Inside a robot's chest, one piece is to hold the battery down and carry the electronics. Datum: centre of its underside, x to the robot's left, y backward.
- Chest and back plates: inner faces at y = ±60, each with two screws at x = ±32, 4 mm up.
- Battery top: 4 mm below, with two foam strips that push up with about 55 N. The pack slides in from the left. Its leads rise at (61, −20) and (57, 8).
- Computer, 85 × 56 mm: holes at x = ±24.5, y = −5 and 53, at least 8 mm up.
- Relay, 34 mm tall: holes at (−50, ±20).
- Power board, 100 × 75 mm: holes at (±46, ±33.5), above the relay and computer.
- Shoulder drives start 68 mm from the middle, 20 mm up.

Boards at 48 V; dry. 50 a year.

Ten posts of three heights on one thin floor would be slow to mill, and 50 a year don't repay a mould. Printed in PA12 powder the posts cost little extra, and the material insulates under live boards.

The tray is 140 × 120 mm with a 3 mm floor. A rim 3 mm thick and 8 high stiffens it against the 55 N from below. Four blocks in the rim take thread-forming screws from the chest and back plates.

The computer stands on 9 mm posts and the relay on 11 mm ones. The relay's top is then 45 mm up, so the power board sits on 52 mm posts, 8 mm thick, above both. All are drilled for thread-forming screws, so no inserts are needed.

A notch from x = 51 outward lets both battery leads up. On the left the underside rises 2.5 mm over the last 6 mm, so the foam strips slide under and don't catch.

The model, in CadQuery:

```python
"""Board tray. Holds the battery down and carries computer, relay and board"""

import cadquery as cq

TORSO_IN = 60
TRAY_RAMP = (6, 2.5)
TRAY_W, TRAY_H, TRAY_FLOOR, TRAY_RIM, TRAY_SCREW_X, TRAY_POST_D = 140, 8, 3, 3, 32, 8
TRAY_NOTCH = (51, -28, 16)
COMPUTER_Y = 14
COMPUTER_HOLES = [(x, y) for x in (-24.5, 24.5) for y in (39, -19)]
COMPUTER_LIFT = 9
BOARD_HOLES = [(x, y) for x in (-46, 46) for y in (-33.5, 33.5)]
BOARD_LIFT = 52
RELAY_AT = (-50, 0)
RELAY_EARS = 40

COMPUTER_POSTS = [(x, y + COMPUTER_Y) for x, y in COMPUTER_HOLES]
RELAY_HOLES = [(RELAY_AT[0], RELAY_AT[1] + way * RELAY_EARS / 2) for way in (-1, 1)]

tray = cq.Workplane("XY").rect(TRAY_W, 2 * TORSO_IN).extrude(TRAY_H).edges("|Z").fillet(4)
floor = cq.Workplane("XY", origin=(0, 0, TRAY_FLOOR))
screw_blocks = floor.rarray(2 * TRAY_SCREW_X, 2 * (TORSO_IN - 6), 2, 2).rect(8, 14).extrude(TRAY_H)
pocket = (
    floor.rect(TRAY_W - 2 * TRAY_RIM, 2 * (TORSO_IN - TRAY_RIM))
    .extrude(TRAY_H)
    .edges("|Z")
    .fillet(3)
    .cut(screw_blocks)
)
tray = tray.cut(pocket)

for points, d, height, pilot, depth in (
    (COMPUTER_POSTS, 6, COMPUTER_LIFT, 1.7, 7),
    (RELAY_HOLES, TRAY_POST_D, TRAY_H + 3, 2.3, 9.5),
    (BOARD_HOLES, TRAY_POST_D, BOARD_LIFT, 2.3, 10),
):
    posts = cq.Workplane("XY").pushPoints(points).circle(d / 2).extrude(height)
    pilots = cq.Workplane("XY", origin=(0, 0, height)).pushPoints(points).circle(pilot / 2).extrude(-depth)
    tray = tray.union(posts).cut(pilots)

for way in (-1, 1):
    screws = (
        cq.Workplane("XZ", origin=(0, way * TORSO_IN, TRAY_H / 2))
        .pushPoints([(-TRAY_SCREW_X, 0), (TRAY_SCREW_X, 0)])
        .circle(2.3 / 2)
        .extrude(way * 10)
    )
    tray = tray.cut(screws)

inner, front, rear = TRAY_NOTCH
notch = (
    cq.Workplane("XY", origin=(inner, front, 0))
    .box(TRAY_W - inner, rear - front, TRAY_H, centered=False)
    .edges("|Z and <X")
    .fillet(4)
)
tray = tray.cut(notch)

run, rise = TRAY_RAMP  # leads the pack's pads under the tray
ramp = (
    cq.Workplane("XZ")
    .polyline([(TRAY_W / 2 - run, 0), (TRAY_W / 2, 0), (TRAY_W / 2, rise)])
    .close()
    .extrude(TORSO_IN, both=True)
)
tray = tray.cut(ramp)

result = tray
```
